Design the frame of a bench tester that pulls terminals off wires, 300 a year: a stall puts 1,500 N, 82 mm above its top, between cell bracket and thrust block. In mm from the rear edge and the centreline, cell bracket, thrust block and end block have M6 threads at (34/48, ±12), (239, ±21), (417, ±21) and 5 mm dowel holes at (34, 0), (239, −50), (417, −50), with 5 × 6 mm slots for the second dowels at (68, 0), (239, 50), (417, 50); the 430 × 180 housing has M4 nuts at (15/150/280/415, ±79), the supply panel at (56/136, 54). M5 screws hold 20 mm feet at (30/400, ±62) and the motor at (203, ±21), M4 an earth lead at (14, 42), M3 the circuit board at (49/171, −28.5/−66.5) and a cover at (368.5, ±18) over the opening through which a nipple on the centreline, travelling from 346 to 391 with its tip 5.5 mm below the frame's top, is greased from below.

The frame must not bend for good in a stall, so it is one 8 mm plate of S235. The moment about its middle is 1,500 × 86 = 129 N·m. Across the thrust block's holes 157 × 8² / 6 = 1,670 mm³ is left, which gives 77 MPa. Aluminium of the same thickness would bend three times as far.

The plate is milled from bright flat bar, faced on both sides and nickel plated. Blocks and bracket are bolted from below through 6.6 mm holes; the feet leave room for the heads. The dowel holes are reamed to 4.98 mm, so that they grip the 5 mm pins. Feet, motor, board and earth lead screw into threads cut right through the plate, without nuts. Housing and supply panel get countersunk holes.

A slot 25 mm wide and 70 mm long follows the nipple's 45 mm of travel, so a grease gun reaches it wherever the carriage stands. The outer edges are broken, because hands lift the machine there.

The part in build123d (millimetres):

```python
"""Base plate."""

from build123d import *

CLEAR = {3: 3.4, 4: 4.5, 5: 5.5, 6: 6.6, 8: 9}  # ISO 273 medium
SUNK_HEAD = 8.96  # ISO 10642 M4
EDGE, MOUTH = 0.3, 0.5  # broken edges; lead-ins of seats and spigots
TIGHT = 0.02  # holes that hold a dowel are reamed so much under
LENGTH, WIDTH, BASE_T, BASE_CHAMFER = 430, 180, 8, 1
FEET = [(x, y) for x in (30, LENGTH - 30) for y in (-62, 62)]
DRESS_R = 1.2
HOUSING_SCREWS = [(x, y) for x in (15, 150, 280, 415) for y in (-79, 79)]
CLAMP_X = 312
TRAVEL = (-5, 40)
CARRIAGE_L = 94
BUFFER_L = 12
THRUST_T = 18
END_T = 12
BLOCK_BOLT_Y = 21
BLOCK_DOWEL_Y = 50
BLOCK_DOWEL = (5, 16)
THRUST_FACE = CLAMP_X + TRAVEL[0] - CARRIAGE_L / 2 - BUFFER_L
END_FACE = CLAMP_X + TRAVEL[1] + CARRIAGE_L / 2 + BUFFER_L
THRUST_X, END_X = THRUST_FACE - THRUST_T / 2, END_FACE + END_T / 2
BEARING_W = 7
PAIR_W = 2 * BEARING_W
LOCK_THREAD_L = 10
TAIL_L = 13
NUT_X = CLAMP_X + CARRIAGE_L / 2
NIPPLE_AT = 8
NIPPLE_X = NUT_X - NIPPLE_AT
GREASE_X, GREASE_SLOT_W = NIPPLE_X + sum(TRAVEL) / 2, 25  # the nipple runs in this slot of the base, where a gun reaches it at any travel
GREASE_SCREWS = 36
COUPLING_L = 32
COUPLING_HUB = 11
COUPLING_X = THRUST_FACE - PAIR_W - LOCK_THREAD_L - TAIL_L + COUPLING_HUB - COUPLING_L
MOTOR_SHAFT_L = 20
MOTOR_X = COUPLING_X + COUPLING_HUB - MOTOR_SHAFT_L
MOUNT_SCREWS = [(22, -21), (22, 21)]
POST_X = 136
POST_T = 16
CELL_L = 64
CELL_GROOVE = 2
CELL_X = POST_X + CELL_GROOVE - CELL_L / 2
ANCHOR_X = CELL_X - CELL_L / 2 + CELL_GROOVE  # the cell bracket's front face
ANCHOR_L = 50
ANCHOR_BOLTS = [(x, y) for x in (-42, -28) for y in (-12, 12)]
ANCHOR_HOLE_X, ANCHOR_SLOT_X = POST_T / 2 - ANCHOR_L, -POST_T / 2  # two dowels line the cell bracket up with the centreline
BOARD_AT = (110, -47.5)
BOARD_HOLES = (122, 38)
PANEL_X = 42
PANEL_Y = 38
PANEL_SCREWS = [(14, 16), (94, 16)]
BASE_EARTH = (14, 42)
BOARD_POSTS = [(BOARD_AT[0] + i * BOARD_HOLES[0] / 2, BOARD_AT[1] + j * BOARD_HOLES[1] / 2) for i in (-1, 1) for j in (-1, 1)]
BASE_BOLTS = [(x, y) for x in (THRUST_X, END_X) for y in (-BLOCK_BOLT_Y, BLOCK_BOLT_Y)] + [(ANCHOR_X + x, y) for x, y in ANCHOR_BOLTS]
BASE_DOWELS = [(x, y) for x in (THRUST_X, END_X) for y in (-BLOCK_DOWEL_Y, BLOCK_DOWEL_Y)] + [(ANCHOR_X + x, 0) for x in (ANCHOR_HOLE_X, ANCHOR_SLOT_X)]
SUNK_SCREWS = HOUSING_SCREWS + [(PANEL_X + x, PANEL_Y + y) for x, y in PANEL_SCREWS]
DOWN = (Align.CENTER, Align.CENTER, Align.MAX)
WAYS = {"+x": (1, 0, 0), "-x": (-1, 0, 0), "+y": (0, 1, 0), "-y": (0, -1, 0), "+z": (0, 0, 1), "-z": (0, 0, -1)}


def facing(way, x=0, y=0, z=0):
    """A place whose own z points that way."""
    return Location(Plane((x, y, z), x_dir=(0, 1, 0) if way[1] == "x" else (1, 0, 0), z_dir=WAYS[way]))


def both(size):
    return -size / 2, size / 2


def block(x, y, z, mode=Mode.ADD):
    """A box between two values on each axis."""
    with Locations((sum(x) / 2, sum(y) / 2, sum(z) / 2)):
        Box(x[1] - x[0], y[1] - y[0], z[1] - z[0], mode=mode)


def bore(d, depth):
    Cylinder(d / 2, depth, align=DOWN, mode=Mode.SUBTRACT)


def seat(d, depth, lead_in=MOUTH):
    """A close bore with a chamfered mouth, here for a dowel."""
    bore(d, depth)
    Cone(d / 2, d / 2 + lead_in, lead_in, align=DOWN, mode=Mode.SUBTRACT)


with BuildPart() as base:
    block((0, LENGTH), both(WIDTH), (-BASE_T, 0))
    fillet(base.edges().filter_by(Axis.Z), DRESS_R)  # flush with the housing's corners
    chamfer(base.edges().group_by(Axis.Z)[-1], BASE_CHAMFER)
    chamfer(base.edges().group_by(Axis.Z)[0], EDGE)
    with Locations(*FEET, *[(MOTOR_X + x, y) for x, y in MOUNT_SCREWS]):
        bore(5, BASE_T)  # M5
    with Locations(BASE_EARTH):
        bore(4, BASE_T)  # M4
    with Locations(*BOARD_POSTS, *[(GREASE_X, y) for y in both(GREASE_SCREWS)]):
        bore(3, BASE_T)  # M3
    with BuildSketch(), Locations((GREASE_X, 0)):
        SlotCenterToCenter(TRAVEL[1] - TRAVEL[0], GREASE_SLOT_W)
    extrude(amount=-BASE_T, mode=Mode.SUBTRACT)
    with Locations(*BASE_BOLTS):
        bore(CLEAR[6], BASE_T)
    with Locations(*[facing("-z", x, y, -BASE_T) for x, y in BASE_DOWELS]):
        seat(BLOCK_DOWEL[0] - TIGHT, BASE_T, EDGE)
    with Locations(*[facing("-z", x, y, -BASE_T) for x, y in SUNK_SCREWS]):
        CounterSinkHole(CLEAR[4] / 2, SUNK_HEAD / 2, counter_sink_angle=90)

result = base.part
```
